Tape crosses the lower jaw of our winder glue side down before it reaches the harness. It must slide there and stick only on the bare land at the jaw's tip. Please design the lining between.

Take the trough's axis as datum, with the mouth toward −X. The jaw is 43 mm long. Its surface starts at the tape slit, 2.5 mm below the axis, and follows a 15 mm radius down to the bottom. It runs flat at y = −15 to x = −28.8, then turns up through an inside radius of 5.5 mm into a 60° ramp. The land's top lies at (−35.6, −10.8); it must stay bare and stand higher than the lining.

The upper jaw's face is at y = +15. Harnesses of up to 25 mm pass between, and operators lean them on the jaw with up to 40 N. The narrowest place is now 25.8 mm, at the land; keep it so. Linings wear and will be replaced. We build 200 machines a year, with one lining each.

The glue needs a surface that offers it little to hold. On felt it touches only the tips of the fibres, so the tape slides on to the land.

The felt is 2 mm thick. That leaves 15 + 15 − 2 = 28 mm to the upper jaw, so the land remains the narrowest place. On the flat the felt's top lies at y = −13. At the end of the bend it rises to −11.25, still 0.45 mm below the land's top.

It begins 24° below the horizontal on the 15 mm radius, 3.6 mm below the slit. From there it covers the flat and ends after the 60° bend at the foot of the ramp. Along the trough it measures 41 mm, 1 mm short of the jaw at each end, so that no edge overhangs.

A flat strip about 50 mm wide is cut by laser and laid hot round a form. It then already has the jaw's curves and does not pull away from the tight inside bend once it is glued.

The model, in OpenSCAD:

```openscad
// Felt.

$fn = 96;

GUIDE_W = 30;
GUIDE_L = 43;
FELT_T = 2;
FELT_L = GUIDE_L - 2;
FELT_END = -24;
JAW_TOP = -GUIDE_W / 2;
SEAT_BLEND = 5.5;
LAND_FOOT = [-32, JAW_TOP];
LAND_RAMP = 60;
FELT_FLAT = -LAND_FOOT[0] - SEAT_BLEND * tan(LAND_RAMP / 2);

function polar(r, angle) = r * [cos(angle), sin(angle)];

function arc(r, start, end) =
    let (n = ceil($fn * abs(end - start) / 360))
    [for (i = [0:n]) polar(r, start + (end - start) * i / n)];

module sector(inner, outer, start, end) {
    polygon(concat(arc(outer, start, end), arc(inner, end, start)));
}

linear_extrude(height = FELT_L)
    union() {
        sector(GUIDE_W / 2 - FELT_T, GUIDE_W / 2, -90, FELT_END);
        translate([-FELT_FLAT, JAW_TOP])
            square([FELT_FLAT, FELT_T]);
        translate([-FELT_FLAT, JAW_TOP + SEAT_BLEND])  // the bend, as far as the foot of the ramp
            sector(SEAT_BLEND - FELT_T, SEAT_BLEND, -90 - LAND_RAMP, -90);
    }
```
